Waste water from mop washing, warm from a heater that reaches 75 °C, is drawn by vacuum into a lift-out tank on top of a dock. 100,000 a year.

Datum: the deck under the tank (z = 0), the seam to the neighbouring tank (x = 0, outward positive), the dock's front (y = 0).

- Room: up to z = 32, x = 1 to 142.5 and y = 6 to 232; above, x = 0 to 152 and y = −2 to 240, hinge excepted.
- 4 litres to the rim at z = 135, where a lid's gasket seals.
- The lid's hand recess and gasket cross the seam wall from y = 56 to 174, down to z = 112.
- Plugs of 13.9 mm, 6.5 mm high, at x = 24 and 50, y = 212: vacuum and water. Both must open above the water.
- An 8 mm level probe, 125.5 mm high, at (108, 44), stays dry; a ring float of 17.9 mm bore surrounds it. Above it, at z = 140, a 2.9 mm screw holds the lid's latch.
- Hinge pins of 3 mm at x = 25 and 92, y = 243.8, z = 135.6.
- Up to 12 kPa of vacuum; 44 N when full, lifted by the lid.

Everything that enters from below must stay sealed, so each opening becomes a pipe moulded with the floor. Two standpipes rise to z = 120, 8 mm above the notch for the recess; their bores narrow from 13 mm at the foot to 10.5 mm at the top. A closed well keeps the probe dry, guides the float and carries the latch's screw on its top.

ABS, injection moulded with 2.5 mm walls, suits warm water and the volume. The core forms the inside, pins form the pipes, and two slides the hinge holes. A narrower foot enters the deck; above it the tank widens.

Its room to the rim is 4 litres, but above z = 120, at about 3.6, water runs down the pipes, the vacuum's too. The float must stop the filling at the notch, at about 3.4.

Vacuum is the hard case. The seam wall rises 132 mm straight from the floor, and a free-standing strip of it would see 0.012 × 132² / 2 / (2.5² / 6) = 100 MPa, more than ABS bears. The end walls share that load, but they stand 234 mm apart: a level strip between them would see 0.012 × 234² / 12 / (2.5² / 6) = 53 MPa and bow by 0.012 × 234⁴ / (384 × 2300 × 2.5³ / 12) = 31 mm, of which the floor's hold takes off about a sixth. The gasket is under 5 mm wide, so plain walls would lose the seal before 12 kPa.

So a frame of three struts holds the walls apart at z = 100: two between the long walls, at y = 80 and 158, and one between the end walls, at x = 75, for these are 145 mm wide and would themselves bow up to 4.6 mm. It stands on the shoulders of six ribs, which are moulded on the walls and run down to the step or the floor, so that the core can draw. It cuts the longest level strip to 78 mm, which sees 6 MPa and bows 0.4 mm. From the struts to the rim the wall rises another 28 mm, and even a plain one would lean in there by only 0.012 × 28⁴ / (8 × 2300 × 2.5³ / 12) = 0.3 mm; the ribs of the outer wall and the end walls run on to z = 130 and stiffen it.

The frame is a moulding of its own, in ABS, and is asked of its designer: struts 4 mm thick, from z = 93 to 107, joined where they cross, and 143.6 and 232.6 mm long, which leaves 0.2 mm at each end. Slots in their ends, 1.6 mm wide and 4 mm deep, go over the ribs from above and are glued. A strut bears at most 0.012 × 78 × 132 = 124 N, and buckles at π² × 2300 × (14 × 4³ / 12) / 78² = 279 N. A test at 12 kPa must still show that the rim stays under the gasket all round.

The model, in CadQuery, with the ribs but without the frame, which is a piece of its own:

```python
"""Dirty tank, in the dock's frame: the deck under it lies at z = 276.

It is drawn with outward as +x and then mirrored, so that outward is -x in the result.
"""

import math
import cadquery as cq

DRAFT = 0.6
SHUT_OFF = 3.5  # degrees, where the halves of a mould shut on each other
WALL, DOCK_WALL = 2.2, 2.5
DOCK_COVE = DOCK_WALL / 2
PILOT = 2.35
BOSS_D = 6.4
DEEP_PILOT = 10.4  # where the head sits on the boss itself
HALF, DEPTH, CORNER, DOCK_H = 150, 238, 40, 430
TANK_RIM = 411
SHOULDER = 308
SUMP_Z = 276
CAP_AT = (121, 44)
SCOOP_Y0 = 58
SCOOP_Y1 = 171
SCOOP_DEEP = 37
HINGE_Y = 243.8
HINGE_Z = 411.6
HINGE_X = (25, 92)
TANK_PIN_HOLE = 2.92
PIPE_Y = 212
PIPE_X = (24, 50)
PIPE_TOP = 396
LATCH_Z = 416
PROBE_AT, GASKET_T, GASKET_SQUEEZE = (CAP_AT[0] - 13, CAP_AT[1]), 3, 0.8
STRUT_Z, STRUT_H, STRUT_X, STRUT_Y = 369, 14, 75, (80, 158)  # the frame that holds the walls apart: its underside, height and places


def polar(radius, degrees, about=(0, 0)):
    return about[0] + radius * math.cos(math.radians(degrees)), about[1] + radius * math.sin(math.radians(degrees))


def downward(x, y, z):
    """A workplane that looks down from a point."""
    return cq.Workplane(cq.Plane(origin=(x, y, z), xDir=(1, 0, 0), normal=(0, 0, -1)))


def hull(plane, *circles):
    """The belt line round circles (u, v, radius), given anticlockwise."""
    ways = [math.degrees(math.atan2(b[1] - a[1], b[0] - a[0]) - math.acos((a[2] - b[2]) / math.dist(a[:2], b[:2])))
            for a, b in zip(circles, circles[1:] + circles[:1])]
    belt = plane.moveTo(*polar(circles[0][2], ways[-1], circles[0]))
    for k, (a, b) in enumerate(zip(circles, circles[1:] + circles[:1])):
        wrap = (ways[k] - ways[k - 1]) % 360
        belt = belt.threePointArc(polar(a[2], ways[k - 1] + wrap / 2, a), polar(a[2], ways[k], a))
        belt = belt.lineTo(*polar(b[2], ways[k], b))
    return belt.close()


def rounds(points, diameter, start, end):
    """Round pads or pockets, full size at start."""
    length = abs(end - start)
    tip = diameter - 2 * length * math.tan(math.radians(DRAFT))
    way = cq.Vector(0, 0, math.copysign(1, end - start))
    return cq.Workplane().newObject(
        [cq.Solid.makeCone(diameter / 2, tip / 2, length, cq.Vector(x, y, start), way) for x, y in points]
    )


def tank_plan(top, inset=0, seam=0, seam_corner=1.6):
    """The left half of the tower: inset on its outer sides, seam on the side that faces the other tank."""
    x0, x1, corner = 0.3 + seam, HALF + 0.2 - inset, CORNER + 0.5 - inset
    y = (DEPTH + 0.9) / 2 - inset
    return (
        downward(0, (DEPTH - 0.3) / 2, top)
        .moveTo(x0 + seam_corner, -y)
        .lineTo(x1 - corner, -y)
        .tangentArcPoint((x1, -y + corner), relative=False)
        .lineTo(x1, y - corner)
        .tangentArcPoint((x1 - corner, y), relative=False)
        .lineTo(x0 + seam_corner, y)
        .tangentArcPoint((x0, y - seam_corner), relative=False)
        .lineTo(x0, -y + seam_corner)
        .tangentArcPoint((x0 + seam_corner, -y), relative=False)
        .close()
    )


def domed(plan, depth, radius):
    """A tapered solid whose far edges are rounded."""
    return plan.extrude(depth, taper=DRAFT).faces("<Z").edges().fillet(radius)


def scoop_notch():
    """The hand recess where it crosses the seam between the tanks, with leaning ends."""
    grow = DOCK_WALL + GASKET_T - GASKET_SQUEEZE
    floor = DOCK_H - SCOOP_DEEP - grow
    x0, x1 = -4, 7.5
    scoop = (
        cq.Workplane("YZ", origin=(x0, 0, 0))
        .polyline([
            (SCOOP_Y0 - grow, DOCK_H + 1),
            (SCOOP_Y0 + 6 - grow, floor),
            (SCOOP_Y1 - 3 + grow, floor),
            (SCOOP_Y1 + grow, DOCK_H + 1),
        ])
        .close()
        .extrude(x1 - x0)
    )
    scoop = scoop.edges("|X").edges("<Z").edges("<Y").fillet(5 + grow)
    scoop = scoop.edges("|X").edges("<Z").edges(">Y").fillet(26 + grow)
    ends = downward((x0 + x1) / 2, DEPTH / 2, DOCK_H + 1).rect(x1 - x0, DEPTH).extrude(51, taper=SHUT_OFF)
    return scoop.intersect(ends)


def hinge_lug(x0, x1):
    return hull(
        cq.Workplane("YZ", origin=(x0, 0, 0)),
        (HINGE_Y, HINGE_Z, 4), (DEPTH - 0.9, TANK_RIM - 3.4, 1), (DEPTH - 1.1, TANK_RIM - 11, 1),
    ).extrude(x1 - x0)


def drafted_lug(x0, x1):
    """A lug with draft both ways from the hinge's level."""
    span = (
        cq.Workplane("XY", origin=((x0 + x1) / 2, DEPTH + 13.5, HINGE_Z))
        .rect(x1 - x0, 33)
        .extrude(16, taper=DRAFT)
        .mirror("XY", (0, 0, HINGE_Z), union=True)
    )
    return hinge_lug(x0 - 1, x1 + 1).intersect(span)


def rib(x0, x1, y0, y1, start, end):
    return (
        cq.Workplane("XY", origin=((x0 + x1) / 2, (y0 + y1) / 2, start))
        .rect(x1 - x0, y1 - y0)
        .extrude(end - start, taper=DRAFT / 2)
    )


def strut_ribs(floor, shelf):
    """Six ribs inside the walls: the frame's struts stand on their shoulders, and slots in the struts' ends go over the tongues above."""
    walls = tank_plan(TANK_RIM, 1.2, 1.2, 4).extrude(TANK_RIM - SUMP_Z, taper=DRAFT)
    room = tank_plan(TANK_RIM, 6, 6, 4).extrude(TANK_RIM - STRUT_Z, taper=DRAFT)
    # those of the seam wall stand on the floor and end under the notch, the others stand on the step
    ribs = [rib(-5, 10.6, y - 1.2, y + 1.2, floor - 1, STRUT_Z + STRUT_H) for y in STRUT_Y]
    ribs += [rib(HALF - 9.6, HALF + 5, y - 1, y + 1, shelf - 1, TANK_RIM - 5) for y in STRUT_Y]
    ribs += [rib(STRUT_X - 1, STRUT_X + 1, y0, y1, shelf - 1, TANK_RIM - 5)
             for y0, y1 in ((-5, 9.6), (DEPTH - 9.6, DEPTH + 5))]
    return [r.intersect(walls).cut(room) for r in ribs]


def tank():
    """Four litres to the rim, 3.4 to the hand recess; two standpipes, and a closed well for the level probe that also carries the latch's striker."""
    step, floor, pipes = SHOULDER + 0.3, SUMP_Z + DOCK_WALL, [(x, PIPE_Y) for x in PIPE_X]
    shelf = step + DOCK_WALL

    # tower and sump, with a cove under the step
    body = tank_plan(TANK_RIM).extrude(TANK_RIM - step, taper=DRAFT)
    body = body.union(domed(tank_plan(step, 8, 1.08, 4.4), step - SUMP_Z, DOCK_WALL + DOCK_COVE))
    ledge = body.faces("|Z").filter(lambda f: len(f.innerWires()) > 0).val()
    body = body.newObject(ledge.innerWires()[0].Edges()).fillet(DOCK_COVE)

    # the room inside
    body = body.cut(domed(tank_plan(TANK_RIM, DOCK_WALL, DOCK_WALL, 2.6), TANK_RIM - shelf, DOCK_COVE))
    top = step + 2 * DOCK_WALL
    body = body.cut(domed(tank_plan(top, 8 + DOCK_WALL, 1.08 + DOCK_WALL, 2), top - floor, DOCK_COVE))
    body = body.cut(scoop_notch())

    # standpipes
    body = body.union(rounds(pipes, 16.6, floor, PIPE_TOP))
    roots = cq.selectors.BoxSelector(
        (PIPE_X[0] - 3, PIPE_Y - 3, floor - 0.1), (PIPE_X[1] + 3, PIPE_Y + 3, floor + 0.1)
    )
    body = body.edges(roots).fillet(DOCK_COVE)
    body = body.cut(rounds(pipes, 13, SUMP_Z, PIPE_TOP))

    # probe well, with the striker's screw boss on it
    well_top = LATCH_Z - DEEP_PILOT
    body = body.union(rounds([PROBE_AT], 17.4, floor, well_top))
    body = body.cut(rounds([PROBE_AT], 13.2, SUMP_Z, well_top - WALL))
    body = body.union(rounds([PROBE_AT], BOSS_D, well_top, LATCH_Z))
    body = body.cut(rounds([PROBE_AT], PILOT, LATCH_Z, well_top))

    for strut_rib in strut_ribs(floor, shelf):
        body = body.union(strut_rib)

    # hinge
    for x in HINGE_X:
        body = body.union(drafted_lug(x + 2.7, x + 6.9))
        body = body.union(hinge_lug(x - 5.9, x - 3.7))
    pin = cq.Workplane("YZ").center(HINGE_Y, HINGE_Z).circle(TANK_PIN_HOLE / 2).extrude(HALF)
    return body.cut(pin)


result = tank().mirror("YZ")
```
